A child of eight joins a toy car's foam wheel to a plain 4.5 mm rod by hand, and this piece makes the joint on the inboard side with a push of no more than 60 N. The wheel's inner face is the datum: the wheel has a hexagonal hole 7.4 mm across flats, of which the first 3 mm are free and the rest belongs to a cap from the other side, and a 7.5 mm thrust ring runs against the hub 5 mm inboard. It passes up to 9.4 N mm between wheel and rod, in both directions; 80,000 are needed a year, from tools that open along one line.

The grip must come from the bore alone, so I choose soft LDPE, injection moulded. A 4.4 mm bore stretches by 0.1 mm over the rod without splitting. It grips only in the 5 mm long cone. Through the hexagon the bore widens to 4.7 mm, because gripping there too would add to the child's push.

The hexagon is 8 mm across flats and 3 mm long, 0.6 mm oversize for the foam, and keys the wheel against turning. A 14 mm flange spreads the clamping on the wheel's face. From it the cone narrows to a 7.5 mm nose that matches the thrust ring.

The mould parts at the flange face, with cone and hexagon drawn in opposite directions. The bore has a 0.4 mm lead-in at the nose, where the rod enters.

The model, in FreeCAD:

```python
"""Hub."""

import math

import FreeCAD as App
import Part
from FreeCAD import Vector

WHEEL_T = 6
AXLE_D = 4.5
HUB_D, HUB_RIM, HUB_H, HUB_NOSE_D, HUB_NECK = 14, 1.5, 5, 7.5, 1.2
HUB_BORE = AXLE_D - 0.1
HUB_RELIEF_D = AXLE_D + 0.2  # the hub's hexagon doesn't grip the rod, which keeps the push under 50 N
HUB_AF, SHANK_L = 8, WHEEL_T / 2  # hexagons of hub and cap key the wheel and meet in its middle
LEAD_IN, ROOT_R = 0.4, 0.4
DRAFT, RIM_LEAN = 1, 0.05


def hexagon(af, z):
    """Wire of a hexagon with a corner on +x, sized across its flats."""
    r = af / 2 / math.cos(math.radians(30))
    points = [Vector(r * math.cos(math.radians(60 * i)), r * math.sin(math.radians(60 * i)), z) for i in range(6)]
    return Part.makePolygon(points + points[:1])


def with_shank(flange):
    """Adds the hexagon that enters the wheel to a flange that lies under z = 0."""
    top_af = HUB_AF - 2 * SHANK_L * math.tan(math.radians(DRAFT))
    shank = Part.makeLoft([hexagon(HUB_AF, 0), hexagon(top_af, SHANK_L)], True, True)
    piece = flange.fuse(shank).removeSplitter()
    piece = piece.makeChamfer(LEAD_IN, [e for e in piece.Edges if e.CenterOfMass.z > SHANK_L - 0.01])
    root = [e for e in piece.Edges if isinstance(e.Curve, Part.Line) and abs(e.CenterOfMass.z) < 0.01]
    return piece.makeFillet(ROOT_R, root)


# z = 0 bears on the wheel; the cone points to the frame
nose = Part.makeCone(HUB_NOSE_D / 2, HUB_NOSE_D / 2 + RIM_LEAN, HUB_NECK, Vector(0, 0, -HUB_H))
cone = Part.makeCone(HUB_NOSE_D / 2 + RIM_LEAN, HUB_D / 2 - RIM_LEAN, HUB_H - HUB_NECK - HUB_RIM,
                     Vector(0, 0, HUB_NECK - HUB_H))
rim = Part.makeCone(HUB_D / 2 - RIM_LEAN, HUB_D / 2, HUB_RIM, Vector(0, 0, -HUB_RIM))
hub = with_shank(nose.multiFuse([cone, rim]).removeSplitter())

hub = hub.cut(Part.makeCylinder(HUB_BORE / 2, HUB_H + SHANK_L, Vector(0, 0, -HUB_H)))
hub = hub.cut(Part.makeCone(HUB_BORE / 2 + LEAD_IN, HUB_BORE / 2, LEAD_IN, Vector(0, 0, -HUB_H)))
hub = hub.cut(Part.makeCylinder(HUB_RELIEF_D / 2, SHANK_L))

result = hub
Part.show(result)
```
